The liquid tank of a spraying drone hangs between two rails. Four of these parts carry it.

Datum: the rail's axis; x away from the tank, z up.
- Rail: round tube, 16 mm outside, running along y. It must not be drilled.
- A separate cap closes over the rail from above, with 3.4 mm holes at x = ±14.
- Tank: a downward-facing M4 thread at x = -42, its face at z = -0.5. The moulded tank can be 1% off size, which moves the thread up to 1.4 mm in x.
- The tank is lifted in from below and must come out for cleaning.
- Load: tank, liquid and batteries weigh 16 kg, and the liquid's centre lies toward the nose; at full thrust the worst thread takes about 110 N down.
- Pesticide splashes.
- 1,200 a year.

I clamp the rail, since it can't be drilled. This part is the lower half of the clamp, with a 3 mm wall round the rail and two M3 threads at x = ±14. Its upper face stays 0.5 mm below the rail's axis, so the joint can close.

One ear runs on as a tab, 14 mm wide and 5 mm thick, and the tank's thread stands on it. The worst section is at the M3 hole: 110 N x 28 mm on 11 x 5² / 6 = 46 mm³ gives 67 MPa, low for 6061-T6.

The tab's slot is 8.5 x 4.5 mm and allows 2 mm either way in x. Along the rail the clip is slid to fit before it is tightened. The profile is constant over the width, so it is milled from one side; the holes and the slot follow from the top. Anodising keeps the splashes off the metal.

The part in CadQuery (millimetres):

```python
"""Tank clip. Hangs under the rail; the tank stands on its tab."""

import cadquery as cq

SIDES = (1, -1)
CLEAR = {3: 3.4, 4: 4.5, 5: 5.5}
SPLIT = 0.5  # half the gap of a split clamp
RAIL_D = 16
CLIP_W = 14
CLIP_T = 5
CLIP_D = 22
CLIP_SCREW_X = 14
CLIP_REACH = 42
CLIP_SLOT = 8.5


def split_ring(outside, bore, width, ear, radius, depth, side=1):
    """Half a clamp ring with an ear at each side, on one side of the split."""
    r = outside / 2
    half = cq.Workplane("XY").box(width, depth, outside).translate((0, 0, side * (SPLIT + r)))
    return (
        cq.Workplane("XZ")
        .circle(r)
        .extrude(depth / 2, both=True)
        .union(cq.Workplane("XY").box(width, depth, 2 * (SPLIT + ear)))
        .edges("|Y")
        .edges(cq.selectors.BoxSelector((-r, -depth, -r), (r, depth, r)))
        .fillet(radius)
        .cut(cq.Workplane("XZ").circle(bore / 2).extrude(depth, both=True))
        .intersect(half)
    )


CLIP_SCREWS = [(s * CLIP_SCREW_X, 0) for s in SIDES]

tab_length = CLIP_REACH + 7 - CLIP_SCREW_X
tab = cq.Workplane("XY").box(tab_length, CLIP_W, CLIP_T).translate(
    (-CLIP_SCREW_X - tab_length / 2, 0, -SPLIT - CLIP_T / 2)
)
screws = cq.Workplane("XY").pushPoints(CLIP_SCREWS).circle(3 / 2).extrude(-CLIP_D)
slot = cq.Workplane("XY").center(-CLIP_REACH, 0).slot2D(CLIP_SLOT, CLEAR[4]).extrude(-CLIP_D)

clip = (
    split_ring(CLIP_D, RAIL_D, 2 * CLIP_SCREW_X + 8, CLIP_T, 3.2, CLIP_W, -1)
    .union(tab)
    .cut(screws)
    .cut(slot)
)

result = clip
```
